Above the drives of a 2U rack server are openings for cooling air, and this part closes one of them. The opening lies between two upright 1 mm steel walls with inner faces 106 mm apart, and is 28 mm high. Each wall has countersunk holes for 3.2 mm flush rivets, 9 and 27 mm behind the front plane and 14 mm above the opening's lower edge. It should pass as much air as it can, since the machine draws 70 l/s through a crowded front, yet no 6 mm rod may enter. Customers see it in a row of black panels. We need 6,000 a year.

Air and the 6 mm rod pull against each other, so I want small holes with thin webs. Hexagons 4.5 mm across flats at 5.55 mm pitch leave webs of about 1 mm, equal to the sheet, and open two thirds of the field. Over 97.8 x 18.8 mm that gives about 12 cm². The outer rows are cut off straight, which leaves an even 3.6 mm border above and below.

The piece is a shallow channel of 1 mm mild steel, 26 mm high. Its two flanges run 34 mm back along the walls and take both rivets on each side. Their holes are countersunk on the inside, so the rivets set flush.

Some ninety cells in each of 6,000 pieces are slow work hole by hole, so it is stamped, then folded. Tumbling takes the burrs off the cells before the black paint goes on.

The part in CadQuery (millimetres):

```python
"""Vent. Heights count from the server's underside: the opening's lower edge is at z = 58. The front plane is y = 0."""

import math
import cadquery as cq

T = 1  # chassis sheet; the inside bend radius is one thickness
SINK_D = 4.6
HOLE_D = 3.2
HEX_AF, HEX_PITCH, HEX_ROW, HEX_HALF = 4.5, 5.55, 4.8, 9.4
SIDES = (-1, 1)
BAY_PITCH = 108
BAY_IN = BAY_PITCH / 2 - T
TOP_Z, TOP_H = 72, 26  # the row of vents and panels
RIVETS_Y = (9, 27)
DEPTH = 34
FIELD_HALF = 48.9


def top_row_channel(depth, rivets):
    """A face as wide as the bay, with two flanges that are riveted to its walls."""
    low = TOP_Z - TOP_H / 2
    inside = (
        cq.Workplane("XY", origin=(0, T, low))
        .box(2 * (BAY_IN - T), depth, TOP_H, centered=(True, False, False))
        .edges("|Z and <Y")
        .fillet(T)
    )
    channel = (
        cq.Workplane("XY", origin=(0, 0, low))
        .box(2 * BAY_IN, depth, TOP_H, centered=(True, False, False))
        .edges("|Z and <Y")
        .fillet(2 * T)
        .cut(inside)
    )
    for s in SIDES:
        flange = cq.Plane(origin=(s * (BAY_IN - T), 0, TOP_Z), xDir=(0, 1, 0), normal=(-s, 0, 0))
        channel = (
            channel.copyWorkplane(cq.Workplane(flange))
            .pushPoints([(y, 0) for y in rivets])
            .cskHole(HOLE_D, SINK_D, 90, depth=T)
        )
    return channel


def honeycomb(half_width):
    """Staggered rows of hexagons, corners up, trimmed to a rectangle."""
    corners = HEX_AF / math.cos(math.radians(30))
    field = cq.Workplane("ZX", origin=(0, 0, TOP_Z))
    cells = (
        field.rarray(2 * HEX_ROW, HEX_PITCH, 3, 18)
        .polygon(6, corners)
        .extrude(T)
        .union(field.rarray(2 * HEX_ROW, HEX_PITCH, 2, 17).polygon(6, corners).extrude(T))
    )
    return cells.intersect(field.rect(2 * HEX_HALF, 2 * half_width).extrude(T))


vent = top_row_channel(DEPTH, RIVETS_Y).cut(honeycomb(FIELD_HALF))

result = vent
```
